Outer body of a robotic mower: it must hide the chassis, shed rain and shift when bumped. 20,000 yearly; sun and hose.

Axes: x from the centreline, y backward from the drive axle, z from the ground.

- Support: four 10 mm ball studs, screwed in from below, ball centres at (±100, 68) and (±106, −283), z 214, seats at z 224.
- Travel: 6 mm every way in plan, stopped by two rings on the sealed lid at (±48, 38), 22 mm inside, z 200 to 208. Each senses a 6 x 3 magnet.
- Wheels: radius 114, centre z 114, x 157 to 207.
- Console trim: on a ledge at z 238; screws (±77, −290), (±93.5, −150), (±35, −47).
- Visor: screws (±90, −374), (±144, −235), seats z 196.
- Bumper: screws from below (±76, −443), (±132, −430), z 110. Its pocket for the charging pads, 105 mm wide and up to z 115, reaches in through the nose on the centreline. Its two ends hook in behind the skirt from y −292 to −280, z 54 to 57.
- Charge lead: a clip under the nose, with a 3.9 mm screw from below at (10.5, −432), z 124.
- Rear panel: half-width 124 up to z 157, then 112.5 up to z 192.

The drives can push it against a wall with 105 N. Envelope 670 x 470 x 290.

It stands in the sun all season, so I mould it in ASA, 3 mm thick. Its sides open toward the ground and all fittings hang straight down, so the mould needs no slides.

Bosses 10.2 mm across take the ball studs in 4 mm pilots. Two 10 mm pegs hang into the rings and stop the travel after 6 mm; each holds its magnet in its tip. With 105 N shared by two pegs and pushing at the tip, 7 mm below the gussets, the stress is about 4 MPa. Thin ribs, 1.1 to 1.2 mm at their edges, tie pegs and bosses into the roof.

The wheel arches have a radius of 129.5, which leaves 9 mm to the tyre at full float. A notch clears the rear panel.

The console trim sits in a well with a ledge 11 mm wide. Rain that gets past the trim's edge lands on the ledge. That is level and has no lip, so the 6 mm hole at the rear drains only part of it; the rest runs off the inner edge onto the lid, which is sealed. The visor's screws go up through dimples, and slots in the nose let the bumper's brackets reach their bosses.

The model, in build123d:

```python
"""Shell."""

import math
from functools import cache
from build123d import *

WALL = 3
DRAFT, CORE_DRAFT = math.tan(math.radians(0.75)), math.tan(math.radians(0.54))
SIDES = (1, -1)
AXLE_Z = 114
BIG_PILOT = 3.1
BIG_BOSS = 8.4
SMALL_CLEAR = 3.3
SMALL_BOSS = 6.2
ACROSS = Plane.YZ  # side profiles (y, z), drawn out along x
FACING = Plane.XZ  # front profiles (x, z), drawn out along -y
SKIN = [
    ((146, 224), (84, 146, 221), (150, 146, 199), (208.8, 146, 124), (210.2, 146), 22),
    ((122, 232.5), (84, 122, 230), (146, 126, 212), (208.2, 129, 164), (210.2, 120), 13),
    ((92, 241.5), (85, 92, 239), (138, 98, 230), (207.6, 106, 203), (210.2, 90), 9),
    ((60, 248.5), (87, 60, 246), (130, 64, 240), (207.1, 73, 231.5), (210.2, 58), 9),
    ((28, 254), (91, 28, 251), (124, 29, 245), (206.8, 33, 248.5), (210.2, 26), 9),
    ((-6, 257), (98, -8, 253), (122, -9, 246.5), (206.7, -10, 252), (210.2, -8), 9),
    ((-42, 257.5), (111, -46, 251.5), (129, -49, 243), (206.9, -52, 242.5), (210.2, -40), 7),
    ((-76, 257.3), (127, -84, 248), (142, -85, 230), (207.3, -89, 220), (210.2, -70), 6),
    ((-106, 257), (139, -120, 242), (160, -116, 203), (207.6, -117, 188), (210.2, -98), 4),
    ((-130, 256.6), (141, -150, 239), (176, -137, 177), (207.6, -133, 153), (210.2, -124), 2),
    ((-148, 256.3), (140, -175, 237.5), (177, -158, 176), (206.2, -145, 136), (209.6, -146), 0),
    ((-163, 256), (139, -198, 236), (174, -182, 181), (202, -172, 134), (204.8, -172), 0),
    ((-177, 255.8), (137, -226, 234.5), (170, -218, 182), (200, -212, 132.5), (203.4, -212), 0),
    ((-189, 255.6), (134, -260, 232.5), (168, -262, 180), (199, -264, 130.5), (202.4, -264), 0),
    ((-199, 255.4), (131, -292, 231), (165, -306, 178), (197.5, -318, 128), (201, -318), 0),
    ((-207, 255.2), (125, -321, 229.5), (160, -346, 177), (191, -368, 126), (194.4, -369), 0),
    ((-213, 255), (113, -345, 228), (143, -378, 175), (170, -410, 124.5), (172.6, -412.4), 0),
    ((-217, 254.9), (94, -361, 227), (116, -400, 174), (135, -437, 123.5), (136.4, -440), 0),
    ((-220, 254.8), (67, -370, 226.5), (81, -411, 173.5), (92, -449, 123), (92.4, -452.2), 0),
    ((-222, 254.7), (35, -374, 226.5), (42, -415, 173), (46, -452.5, 122.7), (46, -455.7), 0),
    ((-223.5, 254.7), (0, -375, 226.5), (0, -416, 173), (0, -453.5, 122.7), (0, -456.7), 0)]
SKIN_FOOT = 30
TAIL = [(0, 139, 221), (70, 138.6, 219), (130, 137.8, 207), (175, 136.4, 188), (215, 134.5, 168)]  # x, y, height of the chamfer's lower edge
ARCH_R, ARCH_TIP_Z, SKIRT_Z = 129.5, 158, 49
TAIL_NOTCH = [(150, 100, 0), (150, 160, 2), (128, 166, 6), (118, 196, 8)]
VISOR_Z = (165, 255)
VISOR_FACE = [((177, -105), (139, -105)), ((170, -198), (132, -190)), ((162, -292), (122, -268)), ((155, -340), (114, -305)),
              ((140, -374), (103, -331)), ((116, -393), (86, -347)), ((86, -402), (65, -354)), ((45, -406.5), (35, -358)), ((0, -407.5), (0, -358.6))]
VISOR_T, LEDGE_Z, LEDGE_Y, LEDGE_RISE = 2, 173, -403, 0.068
VISOR_H, VISOR_TIP_Y, VISOR_HEEL_Y = 46, -137, -188
VISOR_SCREWS, VISOR_SEAT_Z = [(90, -374), (144, -235)], 196
SURROUND = [(0, -327, 400), (80, -317, 20), (104, -112, 30), (64, -41, 22)]
GUTTER_Z, GUTTER_W, DRAIN_Y, DRAIN_D = 238, 11, -46.5, 6
SURROUND_SCREWS = [(77, -290), (93.5, -150), (35, -47)]
PAD_X = 27
PAD_Z = 100
PAD_W = 46
PAD_H = 26
BUMPER_SCREWS = [(76, -443), (132, -430)]
TAB_Z = 110
TAB_W = 14
CLIP_Y = -432
CLIP_Z = 124
CLIP_ARM = 10.5
POSTS, STUD_DEPTHS = [(100, 68), (106, -283)], (13, 15.5)
STUD_SEAT_Z = 224
PEG_X = 48
PEG_Y = 38
PEG_D = 10
PEG_Z = 203
PEG_GUSSET, PEG_GUSSET_Z = 15, 210
DECK_RIB_Z, DECK_RIB_Y = 225, -18
MAGNET_H = 3
MAGNET_SEAT_R = 3.05
DIMPLE_WALL = 2.5


def both(corners):
    """A symmetric outline from its right half."""
    return [*corners, *((-c[0], *c[1:]) for c in corners[::-1] if c[0])]


def pairs(points):
    return [(side * p[0], *p[1:]) for p in points for side in SIDES]


def outline(corners, inset=0.0, z=0.0):
    """A closed line through corners (x, y, radius), moved inward by inset."""
    points = [Vector(c[0], c[1], z) for c in corners]
    turn = math.copysign(1, sum(a.cross(b).Z for a, b in zip(points, points[1:] + points[:1])))
    edges, ends = [], []
    for k, corner in enumerate(corners):
        a, b = (points[k] - points[k - 1]).normalized(), (points[(k + 1) % len(points)] - points[k]).normalized()
        inward = (Vector(-a.Y, a.X) + Vector(-b.Y, b.X)) * turn / (1 + a.dot(b))
        tip = points[k] + inward * inset
        if len(corner) < 3 or not corner[2]:
            ends.append((tip, tip))
            continue
        convex = math.copysign(1, a.cross(b).Z * turn)
        r = max(corner[2] - inset * convex, 0.4)
        reach = r * abs(a.cross(b).Z) / (1 + a.dot(b))
        ends.append((tip - a * reach, tip + b * reach, tip + (inward - inward.normalized()) * r * convex))
    for this, following in zip(ends, ends[1:] + ends[:1]):
        if len(this) == 3:
            edges.append(Edge.make_three_point_arc(this[0], this[2], this[1]))
        edges.append(Edge.make_line(this[1], following[0]))
    return Wire(edges)


def tiers(corners, *levels, on=Plane.XY):
    """A solid through an outline at levels (height, inset): drafted walls, chamfers and steps."""
    return Solid.make_loft([on * outline(corners, inset, z) for z, inset in levels], ruled=True)


def prism(corners, start, end, inset=0.0, on=Plane.XY):
    return Solid.extrude(on * Face(outline(corners, inset, start)), on.z_dir * (end - start))


def drafted(corners, root, tip, inset=0.0, on=Plane.XY):
    """A block that has its outline at the tip and widens toward its root."""
    return tiers(corners, (root, inset - abs(tip - root) * DRAFT), (tip, inset), on=on)


def side_cut(corners, inset=0.0):
    return prism(corners, -250, 250, inset, ACROSS)


def turned(profile, at=(0, 0, 0), on=Plane.XY):
    """A body of revolution from corners (radius, height, corner radius)."""
    origin = on.from_local_coords(at)
    return Solid.revolve(Plane(origin, on.x_dir, -on.y_dir) * Face(outline(profile)), 360, Axis(origin, on.z_dir))


def pin(x, y, root, tip, d, slope=DRAFT, on=Plane.XY):
    """A boss, or the core pin of a hole: d across at its tip, wider at its root."""
    high = abs(tip - root)
    base = Plane(on.from_local_coords((x, y, root)), on.x_dir, on.z_dir * (tip - root))
    return Solid.make_cone(d / 2 + high * slope, d / 2, high, base) if slope else Solid.make_cylinder(d / 2, high, base)


def hole(x, y, start, end, d, on=Plane.XY):
    return pin(x, y, start, end, d, 0, on)


def pilot(x, y, mouth, floor, d, on=Plane.XY):
    """A blind screw hole with a lead-in."""
    way = math.copysign(1, floor - mouth)
    ease = abs(floor - mouth) * CORE_DRAFT * (abs(floor - mouth) > 9)
    return turned([(0, mouth - way), (d / 2 + 0.4, mouth - way), (d / 2 + 0.4, mouth), (d / 2, mouth + way * 0.5), (d / 2 - ease, floor), (0, floor)], (x, y, 0), on)


def rib(a, b, root, tip, t=1.5, on=Plane.XY):
    across = (Vector(b) - Vector(a)).normalized().cross(Vector(0, 0, t / 2))
    return drafted([tuple(p)[:2] for p in (Vector(a) + across, Vector(b) + across, Vector(b) - across, Vector(a) - across)], root, tip, on=on)


def slab(low, high):
    return Solid.make_box(1200, 1400, high - low, Plane((-600, -900, low)))


def bezier(points, t):
    while len(points) > 1:
        points = [a + (b - a) * t for a, b in zip(points, points[1:])]
    return points[0]


def half_ring(points):
    """A curve from the tail to the nose, where it crosses the centreline squarely."""
    last = Vector(-points[-2].X, 0, 0) if points[-2].X > 0.01 else points[-1] - points[-2]
    return Edge.make_spline(points, [points[1] - points[0], last], parameters=list(range(len(points))), scale=False)


def moved_in(bands, depth):
    """Bands of points (each a list of half rings), moved inward square to the surface; creases are mitred."""
    def normal(band, r, c):
        ring = band[r]
        ahead = ring[c + 1] if c + 1 < len(ring) else Vector(-ring[-2].X, ring[-2].Y, ring[-2].Z)
        along, down = ahead - ring[max(c - 1, 0)], band[min(r + 1, len(band) - 1)][c] - band[max(r - 1, 0)][c]
        if ring[0].X == 0:
            along, down = ring[min(c + 1, len(ring) - 1)] - ring[max(c - 1, 0)], Vector(1, 0, 0)
        return along.cross(down).normalized()

    ways = [[[normal(band, r, c) for c in range(len(ring))] for r, ring in enumerate(band)] for band in bands]
    for upper, lower in zip(ways, ways[1:]):
        upper[-1] = lower[0] = [(a + b) / (1 + a.dot(b)) for a, b in zip(upper[-1], lower[0])]
    out = [[[p - n * depth for p, n in zip(ring, way)] for ring, way in zip(band, normals)] for band, normals in zip(bands, ways)]
    for band, given in zip(out, bands):
        for ring in band:
            ring[0], ring[-1] = Vector(ring[0].X, given[0][0].Y, ring[0].Z), Vector(0, ring[-1].Y, ring[-1].Z)
    return out


@cache
def skin_bands():
    """Roof, flank and skirt, each as half rings through the stations."""
    roof, flank, skirt = [], [], []
    for (y, z), brow, valley, belt, foot, swell in SKIN:
        spine, brow, valley, belt = Vector(0, y, z), Vector(brow), Vector(valley), Vector(belt)
        run, fall = Vector(brow.X, brow.Y - y, 0), Vector(0, 0, brow.Z - z)
        roll = min(-fall.Z / 18, 1)
        crown = [spine, spine + run * (0.33 + 0.23 * roll), spine + run * 0.7 + fall * (0.4 - 0.3 * roll), brow]
        roof.append([bezier(crown, k / 8) for k in range(9)])
        out = Vector(0, belt.Y, belt.Z - AXLE_Z).normalized() * swell
        side = [brow, brow + (valley - brow) * 0.6, valley, valley + (belt - valley) * 0.1, valley + (belt - valley) * 0.4 + out, valley + (belt - valley) * 0.78 + out, belt]
        flank.append([bezier(side, k / 10) for k in range(11)])
        skirt.append([belt, Vector(*foot, SKIN_FOOT)])
    return [[list(ring) for ring in zip(*band)] for band in (roof, flank, skirt)]


@cache
def skin(depth=0.0):
    """The shell's body, or the same body depth further in."""
    bands = moved_in(skin_bands(), depth)
    bands[-1][-1] = [Vector(p.X, p.Y, SKIN_FOOT - depth) for p in bands[-1][-1]]
    faces = [face for band in bands for face in Shell.make_loft([Wire([half_ring(ring)]) for ring in band]).faces()]
    faces += [face.mirror(Plane.YZ) for face in faces]
    edges = [edge for face in faces for edge in face.edges()]
    back, foot = bands[-1][-1][0].Y, SKIN_FOOT - depth
    sill = Edge.make_line(bands[-1][-1][0], (-bands[-1][-1][0].X, back, foot))
    for lies_in in (lambda p: abs(p.Y - back) < 1e-4, lambda p: abs(p.Z - foot) < 1e-4):
        faces.append(Face(Wire([sill, *(e for e in edges if all(lies_in(e @ t) for t in (0, 0.5, 1)))])))
    body = Solid(Shell(faces)).fix()
    tail = [Wire.make_polygon([(x, y + 7 - depth, z - 190), (x, y - 1.5 - depth, z - depth * 0.3), (x, y - 36 - depth, z + 64 - depth * 0.3), (x, 200, z + 64), (x, 200, z - 190)])
            for x, y, z in both(TAIL)[len(TAIL):] + TAIL]
    return body - Solid.make_loft(tail)


def upright(rows, heights, depth):
    """A body round the nose between two half rings at two heights, moved in by depth."""
    band = moved_in([[[Vector(*row[k], heights[k]) for row in rows] for k in (1, 0)]], depth)[0]
    wires = []
    for z in heights:
        points = [a + (b - a) * ((z - a.Z) / (b.Z - a.Z)) for a, b in zip(*band)]
        points += [Vector(-p.X, p.Y, z) for p in points[-2::-1]]
        ways = [points[1] - points[0], points[-1] - points[-2]]
        wires.append(Wire([Edge.make_spline(points, ways, parameters=list(range(len(points))), scale=False), Edge.make_line(points[-1], points[0])]))
    return Solid.make_loft(wires, ruled=True)


def ledge_z(y):
    return LEDGE_Z + LEDGE_RISE * (y - LEDGE_Y)


def visor_body(depth):
    return upright(VISOR_FACE, VISOR_Z, depth)


def visor_side(high, inset=0.0):
    """From the side: all above the ledge and ahead of the visor's slanted end, up to high above the ledge."""
    slant = (VISOR_TIP_Y - VISOR_HEEL_Y) / (ledge_z(VISOR_TIP_Y) + VISOR_H - ledge_z(VISOR_HEEL_Y))
    end_y = VISOR_HEEL_Y + high * slant / (1 - slant * LEDGE_RISE)
    return side_cut([(-470, ledge_z(-470), 0), (VISOR_HEEL_Y, ledge_z(VISOR_HEEL_Y), 24), (end_y, ledge_z(end_y) + high, 0.8), (-470, ledge_z(-470) + high, 0)], inset)


@cache
def shell_body(depth=0.0):
    """The skin, less the visor's seat and the well under the console surround."""
    seat = visor_side(64, -depth) - visor_body(VISOR_T + 0.1 + depth)
    well = tiers(both(SURROUND), (GUTTER_Z - depth * 0.8, 0.2 - depth * 0.8), (270, -0.4 - depth * 0.8))
    return skin(depth) - seat - well


def skirt_cuts():
    """Wheel arches, the skirt's lower edge and the notch over the rear panel."""
    lean = math.radians(10)
    front = Vector(-ARCH_R * math.cos(lean), AXLE_Z + ARCH_R * math.sin(lean))
    corner = Vector(front.X - (front.Y - SKIRT_Z) * math.tan(lean), SKIRT_Z)
    under = side_cut([(200, 0, 0), (200, ARCH_TIP_Z, 0), (0, ARCH_TIP_Z, 0), (front.X, front.Y, 0), (corner.X, corner.Y, 13), (-292, 52, 0), (-300, 57, 0), (-480, 65, 0), (-480, 0, 0)])
    arches = [hole(0, AXLE_Z, side * 115, side * 250, 2 * ARCH_R, ACROSS) & slab(front.Y, 300) for side in SIDES]
    return [under, *arches, prism(both(TAIL_NOTCH), -150, -118, on=FACING)]


def skirt_slots():
    """Slots in the nose, open below, for the bumper's pockets and brackets."""
    slots = [both([(PAD_X + PAD_W / 2 + 5, 40, 0), (PAD_X + PAD_W / 2 + 3.5, PAD_Z + PAD_H / 2 + 3.5, 10)])]
    half = TAB_W / 2 + 0.3
    slots += [[(x + half + 1.2, 40), (x + half, TAB_Z), (x - half, TAB_Z), (x - half - 1.2, 40)] for x, _ in pairs(BUMPER_SCREWS)]
    return [prism(slot, 420, 470, on=FACING) for slot in slots]


def visor_dimples(out=0.0):
    return [pin(x, y, 232, VISOR_SEAT_Z - out, SMALL_BOSS + 0.8 + 2 * out, 0.02) for x, y in pairs(VISOR_SCREWS)]


(rear_x, rear_y), (front_x, front_y) = POSTS
with BuildPart() as fittings:  # what hangs under the roof
    add([pin(x, y, 256, STUD_SEAT_Z, 10.2) for x, y in pairs(POSTS)])
    add([pin(x, y, 256, PEG_Z, PEG_D) for x, y in pairs([(PEG_X, PEG_Y)])])
    add([rib((-rear_x, y), (rear_x, y), 258, DECK_RIB_Z, 1.2) for y in (DECK_RIB_Y, PEG_Y, rear_y)])
    add([rib((x, DECK_RIB_Y - 2), (x, rear_y), 258, DECK_RIB_Z + 0.5, 1.2) for x in (-rear_x, -PEG_X, 0, PEG_X, rear_x)])
    add([rib((x, front_y), (x * 1.3, front_y), 256, STUD_SEAT_Z + 3, 1.2) for x in (front_x, -front_x)])
    add(visor_dimples(DIMPLE_WALL))
    add([rib((x - dx, y - dy), (x + dx, y + dy), 258, PEG_GUSSET_Z, 1.1) for x, y in pairs([(PEG_X, PEG_Y)]) for dx, dy in ((PEG_GUSSET, 0), (0, PEG_GUSSET))])
    add([solid for x, y in pairs(BUMPER_SCREWS) for solid in (pin(x, y, 150, TAB_Z - 1, SMALL_BOSS + 0.4), rib((x, y), (x * 1.03, y - 9), 150, TAB_Z + 1, 1.2))])
    add(pin(CLIP_ARM, CLIP_Y, 165, CLIP_Z, BIG_BOSS - 0.6))
with BuildPart() as shell:
    add(shell_body())
    add(shell_body(WALL) - fittings.part, mode=Mode.SUBTRACT)
    add(skirt_cuts(), mode=Mode.SUBTRACT)
    add([prism(both(SURROUND), 228, 280, GUTTER_W), *skirt_slots(), *visor_dimples()], mode=Mode.SUBTRACT)
    add([hole(0, DRAIN_Y, GUTTER_Z - 4, GUTTER_Z + 1, DRAIN_D), *(hole(x, y, GUTTER_Z - 4, GUTTER_Z + 1, SMALL_CLEAR) for x, y in pairs(SURROUND_SCREWS)),
         *(hole(x, y, VISOR_SEAT_Z - 4, VISOR_SEAT_Z + 1, SMALL_CLEAR) for x, y in pairs(VISOR_SCREWS)),
         *(pilot(x, y, TAB_Z, TAB_Z + 17.5, 2.4) for x, y in pairs(BUMPER_SCREWS)), pilot(CLIP_ARM, CLIP_Y, CLIP_Z, CLIP_Z + 20.5, BIG_PILOT),
         *(pilot(side * x, y, STUD_SEAT_Z, STUD_SEAT_Z + deep, 4) for (x, y), deep in zip(POSTS, STUD_DEPTHS) for side in SIDES),
         *(turned([(0, PEG_Z - 1), (MAGNET_SEAT_R, PEG_Z - 1), (MAGNET_SEAT_R, PEG_Z + MAGNET_H), (2.6, PEG_Z + MAGNET_H), (2.2, 248), (0, 248)], (x, y, 0)) for x, y in pairs([(PEG_X, PEG_Y)]))],
        mode=Mode.SUBTRACT)

result = shell.part
```
